A clear plastic shield surrounds the moving needle of a laboratory robot. Its left side ends just under the arm and needs a fixing there, so that it doesn't flap or rattle when the arm moves.

Datum: x from the needle's axis (right positive), y from the machine's front, z from the arm's underside.

- Arm: flat underside at z 0, with an M3 thread 7.5 mm deep at x −30, y 233.
- Shield: 3 mm thick, inner face at x −35, with a 3.4 mm hole at y 224, z −8. It is removed for cleaning, from outside.
- Needle parts move to the right of x −12. A cable runs below z −20.
- Load: only the shield's own weight and a brush of the hand.

The yearly need is 150 pieces.

Two flat faces at right angles are all this fixing needs, so a piece of flat bar does it: aluminium 6061-T6, sawn, drilled in a jig and anodised.

It measures 10 x 20 x 15 mm. The top lies against the arm and the left face against the shield. Its right face is at x −25, 13 mm from the needle's moving parts.

One M3 screw passes up through a 3.4 mm hole into the arm. The other hole is tapped M3 through the block's 10 mm width, so this side of the shield comes free from outside with one screw while the block stays in place. The two holes are 9 mm apart along y, so they pass each other with 5.8 mm of metal between.

At 15 mm high, the block puts the shield's screw near the middle of its side face. Below it, 5 mm remain above the cable for the upright screw's head, which is 3 mm high.

CAD program (CadQuery, mm):

```python
"""Shield block."""

import cadquery as cq

CLEAR = {2.5: 2.9, 3: 3.4, 4: 4.5, 5: 5.5}  # clearance holes by thread

SHIELD_X = (-38, 18)
SHIELD_T = 3
SHIELD_BLOCK_Y = 228

SHIELD_BLOCK_AT = (SHIELD_X[0] + SHIELD_T + 5, SHIELD_BLOCK_Y + 5)
SHIELD_BLOCK_SCREW = (SHIELD_BLOCK_Y - 4, -8)

x = SHIELD_X[0] + SHIELD_T
lug = cq.Workplane("XY", origin=(x, SHIELD_BLOCK_Y, -15)).box(
    10, 20, 15, centered=(False, True, False)
)

# Holes. One at a thread's major diameter is tapped.
lug = lug.cut(
    cq.Workplane("XY").moveTo(*SHIELD_BLOCK_AT).circle(CLEAR[3] / 2).extrude(-15)
)
lug = lug.cut(
    cq.Workplane("YZ", origin=(x, 0, 0))
    .moveTo(*SHIELD_BLOCK_SCREW)
    .circle(3 / 2)
    .extrude(10)
)

result = lug
```
